This sleeve is the journal on which a robot's wheel bogie rocks. It sits between the two plates of a welded fork, whose inner faces are 60 mm apart, and has to go in sideways after the fork is welded. The same piece also spaces two loose crank plates, 60 mm apart.

- An M10 bolt runs through it and clamps the plates onto its ends, tightened to 30 N m.
- The bogie's dry plastic bushes have a bore of 16.04 mm and rock on it by up to 14 degrees.
- Wet, muddy surroundings, no greasing.
- 800 a year.

Dry plastic bushes need a smooth journal that doesn't rust, so the sleeve is turned from 303 stainless bar and passivated. At 15.96 mm it leaves the bushes 0.08 mm of play.

The length is 59.7 mm. At a full 60 mm it would jam between welded plates; with 0.3 mm to spare it slides in, and the bolt then draws the fork's plates onto it.

The bore is 10.2 mm, close on the bolt. The bolt's 30 N m give about 30 / (0.2 × 0.010) = 15 kN, and the chamfered ends have 84 mm² each, so they bear about 180 MPa. That is near what this steel stands, which is why the chamfers are small: 0.5 mm outside and 0.3 mm in the bore.

The model, in FreeCAD:

```python
"""Wide arm sleeve."""

import math

import FreeCAD as App
import Part
from FreeCAD import Vector

FRAME_V = 37.5
PLY = 7.5
OUTER_ARM_V = FRAME_V - PLY
FORK_PLAY = 0.3  # lets a sleeve slide in between welded plates; its bolt draws them together
PIVOT_D = 16
PIVOT_HOLE = 10.2
JOURNAL_D = PIVOT_D - 0.04  # h9, for dry-running plastic bushes


def toward(point, length, angle):
    return (point[0] + length * math.cos(math.radians(angle)), point[1] + length * math.sin(math.radians(angle)))


def bearing_of(a, b):
    return math.degrees(math.atan2(b[1] - a[1], b[0] - a[0]))


def lathe_section(corners):
    """Half the section of a round piece, from (radius, z); a corner's third number is its chamfer."""
    points = []
    for before, c, after in zip(corners[-1:] + corners[:-1], corners, corners[1:] + corners[:1]):
        points += [toward(c, c[2], bearing_of(c, n)) for n in (before, after)] if len(c) > 2 else [c]
    return Part.Face(Part.makePolygon([Vector(r, 0, z) for r, z in points + points[:1]]))


def turned(*corners):
    return lathe_section(list(corners)).revolve(Vector(0, 0, 0), Vector(0, 0, 1), 360)


def tube(outside, bore, length, edge=0.5, mouth=0.3):
    return turned((bore / 2, 0, mouth), (outside / 2, 0, edge), (outside / 2, length, edge), (bore / 2, length, mouth))


half = OUTER_ARM_V - FORK_PLAY / 2

result = tube(JOURNAL_D, PIVOT_HOLE, 2 * half)
Part.show(result)
```
